A track carriage runs into urethane buffers at the ends of its travel, and the carriage plate alone is too thin to meet them. Design the piece that gives each buffer a full face to hit. The carriage plate is steel, 25 mm thick; take its underside as z = 0 and its end face as x = 0. The buffer is 100 mm in diameter, its axis is at z = -25, and it must first touch at x = 0. In the worst stop it pushes with about 47 kN, spread over its face. The carriage is painted and works indoors. Yearly need: 240.

The buffer reaches from z = +25 to z = -75. The carriage plate's edge covers the top 25 mm, so this piece hangs below it and covers the rest: 80 mm deep and 110 mm wide, 5 mm more than the buffer on each open side. Its front is flush with the plate's end.

About 80% of the push, 38 kN, lands on it, centred 34 mm below the root. That is 1.3 kNm on a section of 110 × 20 mm, or 176 MPa. At 15 mm thick it would be 313 MPa, beyond the yield of S235, so it is 20 mm.

It is laser-cut from plate, bevelled and welded under the carriage. The weld takes the same 1.3 kNm, and the push pulls it open at the front, where the flush faces leave no corner for a fillet. 8 mm fillets behind and at the ends alone would see some 900 MPa and tear. So its upper front edge has a 10 mm × 45° bevel over the whole width, to be filled and ground flush, with a 6 mm fillet behind. The front weld then holds 1.3 kNm / 15 mm = 87 kN on 110 × 10 mm, or 79 MPa. The fillet behind is pressed, not pulled: if it took the same 87 kN alone, its throat of 110 × 4.2 mm would see 188 MPa, and the plate's edge bears on the carriage beside it. It is no larger because the milled seat for the drive's bracket begins 7 mm behind one of these plates. The two lower corners are rounded to 15 mm. There are no holes.

The part in FreeCAD (millimetres):

```python
"""Strike plate. Y is the brief's z, up from the carriage plate's underside; Z is the brief's x, with the front face at Z = 0."""

import FreeCAD as App
import Part
from FreeCAD import Vector

STRIKE = (110, 80, 20)  # width, depth, thickness; meets what the carriage plate's edge leaves of a buffer's face
WELD_BEVEL = 10  # at 45 degrees, on the upper front edge; the weld fills it and is ground flush


def make_strike_plate():
    width, high, thick = STRIKE
    strike = Part.makeBox(width, high, thick, Vector(-width / 2, -high, -thick))
    lower_corners = [
        e for e in strike.Edges
        if abs(e.CenterOfMass.y + high) < 1e-6 and abs(e.CenterOfMass.z + thick / 2) < 1e-6
    ]
    strike = strike.makeFillet(15, lower_corners)
    upper_front = [e for e in strike.Edges if e.CenterOfMass.Length < 1e-6]
    return strike.makeChamfer(WELD_BEVEL, upper_front)


result = make_strike_plate()
Part.show(result)
```
